The vertical slide of a router needs an end stop beyond each end of both its rails. Each stop holds two bought buffers that the slide's plate runs into.

- Datum: the rail's centreline on the aluminium face that carries the rail.
- The buffers are 12 mm across and 10 mm long, with M4 studs 6 mm long. They point along the rail, 10.5 mm either side of the centreline and 21 mm above the face.
- The slide's plate passes 28 mm above the face. Teeth on its back stand 12 mm toward the face and meet the buffers.
- A motor stands 18.5 mm to one side of the centreline, and a cover 20 mm to the other.
- Worst load: a stalled drive plus the slide's weight, 1,670 N shared by two stops.
- Wood dust; service with hand tools from the front.
- 1,200 a year.

Each stop takes 835 N at 21 mm above its seat, a tipping moment of 17.5 N m. A solid block does this without welds or bends, so it is sawn from 6061 bar and milled.

The block is 34 mm wide, which backs both buffers fully: their outer edges are 33 mm apart. It also passes between motor and cover. At 27 mm high it stays 1 mm under the moving plate.

Two M4 screws stand in line with the load, 11 mm apart in a 22 mm long block. Tipping about the far edge, the more heavily loaded one sees about 17,500 x 16.5 / (16.5² + 5.5²) = 960 N. They lie on the centreline, so their counterbores miss the buffers' threads at either side. The counterbores are 13 mm deep, which lets 20 mm screws reach 6 mm into the face below and keeps the heads out of the plate's way.

CAD program (CadQuery, mm):

```python
"""Z stop. Holds two buffers square to the Z plate's teeth"""

import cadquery as cq

Z_BUFFER_PITCH = 21
Z_BUFFER_UP = 21
Z_STOP_T, Z_STOP_W, Z_STOP_H = 22, 34, 27
PITCH = {3: 0.5, 4: 0.7, 5: 0.8, 6: 1, 8: 1.25, 12: 1.75, 16: 1.5}
CLEARANCE = {3: 3.4, 4: 4.5, 5: 5.5, 6: 6.6, 8: 9}
CAP_HEAD = {3: 5.5, 4: 7, 5: 8.5, 6: 10, 8: 13}


def spaced(count, pitch):
    return [(k - (count - 1) / 2) * pitch for k in range(count)]


def pilot(m, depth):
    """Diameter and full depth of the drill."""
    return round(m - PITCH[m] + 0.01, 1), depth + 3 * PITCH[m]


def tapped(m, depth):
    d, drilled = pilot(m, depth)
    return (
        cq.Workplane("XY", origin=(Z_STOP_T / 2, 0, Z_BUFFER_UP))
        .polyline([
            (0, 0),
            (0, m / 2),
            (-depth, m / 2),
            (-depth, d / 2),
            (-drilled, d / 2),
            (-drilled - 0.3 * d, 0),
        ])
        .close()
        .revolve(360, (0, 0), (1, 0))
    )


result = (
    cq.Workplane("XY")
    .box(Z_STOP_T, Z_STOP_W, Z_STOP_H, centered=(True, True, False))
    .faces(">Z")
    .workplane(origin=(0, 0, Z_STOP_H))
    .pushPoints([(x, 0) for x in spaced(2, 11)])
    .cboreHole(CLEARANCE[4], CAP_HEAD[4] + 1, 13)
)

for y in spaced(2, Z_BUFFER_PITCH):
    result = result.cut(tapped(4, 8).translate((0, y, 0)))
```
